A sling bar carries a patient's harness and must turn freely under its suspension. The hub joins the bar's two side plates to the swivel bearing. Datum: the vertical swivel axis and the bearing's top face.

- Bearing: 3201, 12 x 32 x 16 mm. Its inner ring is held from below by an M12 bolt, whose head is 18 mm across and ends 28 mm below the datum.
- Above the bearing an 18 mm collar rises 12 mm to the fixed yoke, which the hub must not touch.
- Side plates: 4 mm thick, inner faces 20 mm either side of the axis. Each has 6.6 mm holes at x = ±23, 4 and 22 mm below the datum.
- Load: 883 N downwards in use, up to 3.2 kN in a fall.
- The bolt must stay within reach from below.
- Yearly need: 12.

The load pulls the hub down while the bolt holds the bearing up, so the hub should hang on top of the outer ring. A 32 mm seat, 30 mm deep, opens downwards and ends in a shoulder 6 mm thick. In a fall the shoulder's shear is 3,200 / (π × 32 × 6) = 5 MPa. Even if the press fit slipped, the hub couldn't drop off the bearing.

A 26 mm hole through the shoulder clears the collar, and the hub's top stays 6 mm below the yoke. The seat's depth also houses the bolt's head and leaves it open to a key.

The block is 60 x 40 x 36 mm. Its 40 mm fills the space between the side plates. Each side has four M6 threads, 16 mm deep, which pass beside the bearing seat with 4 mm of metal left. It is milled from 6061, and the cross holes are made in a jig.

The part in OpenSCAD (millimetres):

```openscad
// Bar hub. z = 0 lies on the swivel axis, 48 mm above the bearing's top face.

$fn = 96;

LEAD_IN = 0.5;
B3201 = [12, 32, 16];
PRESS = 0.02;
YOKE = [24, 40, 36];
COLLAR_L = 12;
HUB = [60, 40, 36];
HUB_TOP = -42;
HUB_HOLE = 26;
HUB_FIX = [for (x = [-23, 23], z = [-52, -70]) [x, z]];
eps = 0.01;

// Cutter for a hole that opens at z = 0 and runs along +z.
module hole(d, depth) {
    translate([0, 0, -eps])
        cylinder(d = d, h = depth + eps);
}

// 90 degree countersink or lead-in, rim across, on a hole of diameter d.
module sink(d, rim) {
    translate([0, 0, -eps])
        cylinder(r1 = rim / 2 + eps, r2 = d / 2 - eps, h = (rim - d) / 2 + 2 * eps);
}

// Reamed or bored hole with its lead-in.
module seat(d, depth) {
    hole(d, depth);
    sink(d, d + 2 * LEAD_IN);
}

SWIVEL_Z = -YOKE[2] - COLLAR_L;

w = HUB[0];
l = HUB[1];
h = HUB[2];

difference() {
    translate([-w / 2, -l / 2, HUB_TOP - h])
        cube(HUB);

    translate([0, 0, HUB_TOP - h]) {
        hole(HUB_HOLE, h + eps);
        seat(B3201[1] - PRESS, SWIVEL_Z - HUB_TOP + h);
    }

    for (s = [-1, 1], p = HUB_FIX)
        translate([p[0], s * l / 2, p[1]])
            rotate([s * 90, 0, 0])
                hole(6, 16);
}
```
